The front shell of a pool lift's two-key handset goes as deep as 0.7 m under water with the rider, and must keep its circuit board dry. It closes a back shell with 2 mm walls, on an outline 97 mm long that has a round top of 27 mm radius and narrows toward the cord. The board's top lies in the seam's plane. On it stands a rubber keypad with a rim of 23 mm outside radius, 8.4 mm high when free, which seals if squeezed by about 1.4 mm. Its two keys are the halves of a 36 mm circle, 9 mm apart, and reach 10.2 mm above the seam. The cord's rubber guard has a 7.9 mm waist and leaves at the narrow end, half in each shell. Yearly need: 2,000.

Water can enter at three places: keys, seam and cord. The keypad's rim seals the first. The shell's inner face lies 7 mm above the seam, which squeezes the 8.4 mm rim by the 1.4 mm asked, and a wall round the rim keeps it from spreading.

For the seam I choose ultrasonic welding, which needs no screws or separate gasket. The shell has a tongue, 1.5 mm deep, that enters the back with 0.15 mm of play. The melted plastic fills that gap to a depth of 1 mm, all round except at the cord. There, each shell has half of a 7 mm hole, so welding squeezes the guard's 7.9 mm waist. The model shows the shell as welded. The mould must instead leave the gap free and add the energy director, the ridge that melts: 0.5 mm wide at its root, 0.5 mm high and tapered almost to an edge. It runs under the seam face, along the middle of the back's 2 mm wall, and also stops at the cord.

The shell is injection moulded in ASA, 9 mm deep with a 2 mm face, 3.4 mm side walls, which carry the tongue, and 1 degree of draft. The key openings have 0.4 mm of play, and the 8.2 mm bar between them separates up from down. The keys stand 1.2 mm proud, to be found by touch. The seal needs an immersion test.

The model, in CadQuery:

```python
"""Handset front. Welded to the back by ultrasound, since it goes under water: the director has melted into the play round the tongue."""

from math import cos, radians, sin, tan
import cadquery as cq

DRAFT = 1
LIP_PLAY = 0.15
HAND_R = 27
HAND_L = 70
HAND_TAPER = 8
HAND_WALL = 2
HAND_FRONT = 9
KEY_R = 18
KEY_BAR = 9
KEY_PLAY = 0.4
RIM_R = 23
HAND_BOARD_Z = 0
CORD_HOLE = 7
MELT_DEEP = 1


def polar(centre, r, angle):
    return centre[0] + r * cos(radians(angle)), centre[1] + r * sin(radians(angle))


def handset_outline(inset=0):
    x, y = polar((0, 0), HAND_R - inset, -HAND_TAPER)
    foot = x - (HAND_L - inset + y) * tan(radians(HAND_TAPER))
    return (
        cq.Sketch()
        .segment((-x, y), (-foot, inset - HAND_L))
        .segment((foot, inset - HAND_L))
        .segment((x, y))
        .arc((x, y), (0, HAND_R - inset), (-x, y))
        .assemble()
        .vertices("<Y")
        .fillet(12 - inset)
        .reset()
    )


def handset_body(depth):
    """Filled, from the seam to depth: the front lies toward +z."""
    return (
        cq.Workplane("XY")
        .placeSketch(handset_outline())
        .extrude(depth, taper=DRAFT)
        .faces(">Z")
        .edges()
        .fillet(3)
    )


def keys(depth, play=0):
    bar = cq.Workplane("XY").rect(3 * KEY_R, KEY_BAR - 2 * play).extrude(depth)
    return (
        cq.Workplane("XY")
        .circle(KEY_R + play)
        .extrude(depth)
        .cut(bar)
        .edges("|Z")
        .fillet(1.5 + play)
    )


CORD_NOTCH = (
    cq.Workplane("XZ", origin=(0, -HAND_L, 0))
    .circle(CORD_HOLE / 2)
    .extrude(2 * HAND_WALL + 1, both=True)
)  # half in each shell


def handset_front_shell():
    tongue = (
        cq.Workplane("XY")
        .placeSketch(
            handset_outline(HAND_WALL + LIP_PLAY)
            .push([(0, -HAND_L)])
            .rect(CORD_HOLE, 8 * HAND_WALL, mode="s")
            .reset()
        )
        .extrude(-1.5)
    )
    inside = cq.Workplane("XY", origin=(0, 0, -1.5))
    hollow_depth = HAND_FRONT - HAND_WALL + 1.5
    handle = inside.placeSketch(
        handset_outline(HAND_R - RIM_R - 0.6).circle(RIM_R + 2, mode="s")  # a wall round the keypad's rim
    ).extrude(hollow_depth, taper=DRAFT)
    keypad = inside.circle(RIM_R + 0.6).extrude(hollow_depth, taper=DRAFT)
    # room for the board
    board = inside.placeSketch(handset_outline(HAND_R - RIM_R - 0.7)).extrude(HAND_BOARD_Z + 1.8)
    return (
        handset_body(HAND_FRONT)
        .union(tongue)
        .cut(handle)
        .cut(keypad)
        .cut(board)
        .cut(keys(HAND_FRONT, KEY_PLAY))
        .cut(CORD_NOTCH)
    )


def seam_ring(inset, width, depth):
    """A ridge under the front's seam, all round but for the cord."""
    inner = cq.Workplane("XY").placeSketch(handset_outline(inset + width)).extrude(-depth)
    cord = cq.Workplane("XY", origin=(0, -HAND_L, 0)).box(CORD_HOLE, 4 * HAND_WALL, 4 * depth)
    return (
        cq.Workplane("XY")
        .placeSketch(handset_outline(inset))
        .extrude(-depth)
        .cut(inner)
        .cut(cord)
    )


result = handset_front_shell().union(seam_ring(HAND_WALL, LIP_PLAY + 0.1, MELT_DEEP))
```
